Mains tracks and cut leads on a power supply's circuit board come within 2 mm of its earthed steel case, where 4 mm would be needed. Design the insulation between them, for 200,000 units a year.

In mm: x from the case front, y from its middle, z from its underside. Floor top z 0.8; walls' insides y ±42.2. The board spans y ±39.5 back to x 166, then an ear runs on to x 178 between y −37.5 and −2.5. Leads end at z 2.8. Upright cards along both sides reach z 35.6.

Round supports, 5.4 in diameter, rise from the floor at (42, −27), (73.5, 25.5), (109, 35), (117.3, −34.5) and (172, −8). A heat-conducting pad, 12 along x by 36, joins floor and board at (33.5, −2.5). The lid's fixing tabs, 8 wide, hang inside the walls down to z 30, at x 97.5 on the −y side and 62.7 and 162 on the +y side; their screws reach y ±40. Ahead of x 10 no insulation is needed.

There is no room for distance, so a sheet of insulation has to replace it: flame-retardant polycarbonate film, 0.25 thick. A steel-rule die cuts it flat, and the sides are folded up hot to a 0.5 radius.

It forms a trough from x 10 to 166. The sides stand 0.1 outside the board's edges and rise to z 37.6, above the cards. A flat flap continues under the ear to x 179.4, past the ear's end.

Five 6 mm holes drop over the supports with 0.3 all round, which also locates the film, so it needs no glue. A window of 13 × 37 leaves 0.5 round the pad, so that heat passes straight to the floor.

The lid's screws end only 0.15 from the film's outer face. The sides are therefore notched at each tab, 10 wide and down to z 29, 1 mm clear of the tab all round, so that the lid can't crumple it; mains copper must keep clear there.

The part in CadQuery (millimetres):

```python
"""Wrap."""

import cadquery as cq

HEIGHT = 39
T = 0.8  # galvanised sheet
COVER_TABS = [(-1, 97.5), (1, 62.7), (1, 162)]  # side, x
TAB_W, TAB_L = 8, 9
BOARD_X, BOARD_HALF, BOARD_EAR = (1.5, 166), 39.5, (178, -37.5, -2.5)  # the ear reaches under the inlet
BOARD_SCREWS = [(6.2, 35.5), (6.2, -8), (42, -27), (73.5, 25.5), (109, 35), (117.3, -34.5), (172, -8)]
STANDOFF_D = 5.4
FILM_T = 0.25
WRAP_X = (10, BOARD_X[1])
WRAP_R = 0.5
WRAP_TOP = 37.6
WRAP_EAR = (BOARD_EAR[1] - 1, BOARD_EAR[0] + 1.4, BOARD_EAR[2] + 0.8)
WRAP_HOLE = STANDOFF_D + 0.6
WRAP_HALF = BOARD_HALF + 0.1 + FILM_T / 2
WRAP_NOTCH_W, WRAP_NOTCH_Z = TAB_W + 2, HEIGHT - TAB_L - 1  # room for the cover's tabs and the tips of their screws
PAD_AT, PAD, PAD_PLAY = (33.5, -2.5), (12, 36), 0.5  # gap pad from the synchronous rectifiers to the floor, in a window of the wrap


def trough(half, bottom, radius):
    """Block along the wrap, up to its top, with rounded lower edges."""
    return (
        cq.Workplane("XY", origin=(WRAP_X[0], 0, bottom))
        .box(WRAP_X[1] - WRAP_X[0], 2 * half, WRAP_TOP - bottom, centered=(False, True, False))
        .edges("|X and <Z")
        .fillet(radius)
    )


wrap = trough(WRAP_HALF + FILM_T / 2, T, WRAP_R + FILM_T).cut(
    trough(WRAP_HALF - FILM_T / 2, T + FILM_T, WRAP_R)
)

ear = cq.Workplane("XY", origin=(WRAP_X[1], WRAP_EAR[0], T)).box(
    WRAP_EAR[1] - WRAP_X[1], WRAP_EAR[2] - WRAP_EAR[0], FILM_T, centered=False
)
wrap = wrap.union(ear)

floor = cq.Workplane("XY", origin=(0, 0, T))
holes = floor.pushPoints(BOARD_SCREWS[2:]).circle(WRAP_HOLE / 2).extrude(FILM_T)
window = floor.center(*PAD_AT).rect(*[size + 2 * PAD_PLAY for size in PAD]).extrude(FILM_T)
notches = (
    cq.Workplane("XY", origin=(0, 0, WRAP_NOTCH_Z))
    .pushPoints([(x, side * WRAP_HALF) for side, x in COVER_TABS])
    .rect(WRAP_NOTCH_W, 2 * FILM_T)
    .extrude(HEIGHT)
)

result = wrap.cut(holes).cut(window).cut(notches)
```
